Both ends of an open toothed belt must be joined and fixed to a moving carriage. The belt is HTD 8M with steel cords: 50 mm wide, 8 mm tooth pitch, 2.3 mm thick between teeth and 5.5 mm over them, with teeth 4.8 mm wide at the root. Its smooth back lies against a flat bracket. From the point where the belt ends meet, the bracket has M6 screw positions at ±45 mm along the belt and ±34 mm across it. The drive can pull 4,400 N at its peak. A cover stands 50 mm to one side of the belt's middle. We fit these on two axes, 120 a year in all. Along the belt, the bracket reaches 60 mm each way from where the ends meet on one axis, and 55 mm on the other.

Friction alone should not hold 4,400 N on a smooth belt, so the clamp grips the teeth. Fifteen slots at 8 mm pitch give each belt end seven full teeth, or about 630 N a tooth. On the shorter bracket the outermost tooth, 56 mm out, lies mostly past the bracket's edge, so we count only six there, or about 730 N a tooth.

The body is 6061 flat bar, 120 × 84 × 15 mm, and its edge stays 8 mm from the cover. Channel, slots and holes are milled in one set-up, so the pitch stays true.

The channel is 52 mm wide and 2.3 mm deep, equal to the belt's body, so the bracket closes on the belt's back and the teeth under it cannot climb out. The slots are 5 mm wide and 5.6 mm deep from the top face, which clears the tooth tips by 0.1 mm. Their round ends lie beyond the belt's edges. Four 6.6 mm holes take the M6 screws.

CAD program (CadQuery, mm):

```python
"""Belt clamp."""

import cadquery as cq

CLEAR = {4: 4.5, 5: 5.5, 6: 6.6, 8: 9, 10: 11, 12: 13.5, 14: 15.5}  # ISO 273, medium
BELT_PITCH = 8
BELT_W = 50
BELT_BACK, BELT_LAND, BELT_TIP = 1.6, -0.7, -3.9  # from the pitch line
CLAMP, CLAMP_TEETH = (120, 84, 15), 15
CLAMP_SCREWS = [(x, y) for x in (-45, 45) for y in (-34, 34)]
CLAMP_CHANNEL, CLAMP_SLOT = BELT_W + 2, (BELT_W + 7, 5, BELT_BACK - BELT_TIP + 0.1)


def make_belt_clamp():
    """Takes both ends of an HTD 8M belt; the belt's back lies at z = 0."""
    length, width, height = CLAMP
    channel = cq.Workplane("XY").rect(2 * length, CLAMP_CHANNEL).extrude(BELT_LAND - BELT_BACK)
    return (
        cq.Workplane("XY")
        .rect(length, width)
        .extrude(-height)
        .cut(channel)
        .rarray(BELT_PITCH, 1, CLAMP_TEETH, 1)
        .slot2D(*CLAMP_SLOT[:2], angle=90)
        .cutBlind(-CLAMP_SLOT[2])
        .pushPoints(CLAMP_SCREWS)
        .hole(CLEAR[6])
    )


result = make_belt_clamp()
```
